We need 2.4 million a year of the sheet that builds up a servo rotor's 60 mm core, pressed on a 26 mm shaft seat. Ten poles of magnets sit round it, each magnet 11 mm wide with a flat underside, 3.5 mm thick in the middle and 1.3 mm at its edges, their crowns on a 45.4 mm circle; they are bonded on and wrapped afterwards, and must find their places without a jig. The second half of the core is turned by 3° against the first, and peak torque is 9.55 N m.

Crowns on 45.4 mm and magnets 3.5 mm thick put the ten flats 19.2 mm from the axis. Between neighbouring flats stands a nib, cut off on a 41.2 mm circle. Its sides are about 0.6 mm high, less than the 1.3 mm magnet edge, so it places the magnet without reaching into the wrap. Each pocket is 11.1 mm wide, 0.1 more than the magnet.

The bore is 25.96 mm, 0.04 under the seat, for a press fit. From there to the flats remain 6.2 mm of steel. Half a pole's flux, at 0.9 T across 11 mm, loads it with only about 0.8 T.

Sheets of 0.5 mm M400-50A are stamped with bore and outline in one stroke, which keeps the magnets concentric with the shaft. The sheet has no mark for its angle, so the same one serves both halves.

CAD program (FreeCAD, mm):

```python
"""Rotor lamination."""

import FreeCAD as App
import Part
from FreeCAD import Vector

ROTOR_SEAT_D = 26
POLES = 10
SHEET = 0.5
MAGNET_X = 19.2
MAGNET_W = 11
MAGNET_T = 3.5
NIB_R = 20.6
CORE_GRIP = 0.04


def rotor_outline():
    """Ten flats for the magnets, with a locating nib between each two."""
    width = MAGNET_W + 0.1
    magnet = Part.makeBox(MAGNET_T, width, SHEET, Vector(MAGNET_X, -width / 2, 0))
    magnets = [
        magnet.rotated(Vector(0, 0, 0), Vector(0, 0, 1), i * 360 / POLES)
        for i in range(POLES)
    ]
    return Part.makeCylinder(NIB_R, SHEET).cut(magnets)


lamination = rotor_outline()
lamination = lamination.cut(Part.makeCylinder((ROTOR_SEAT_D - CORE_GRIP) / 2, SHEET))

result = lamination.removeSplitter()
Part.show(result)
```
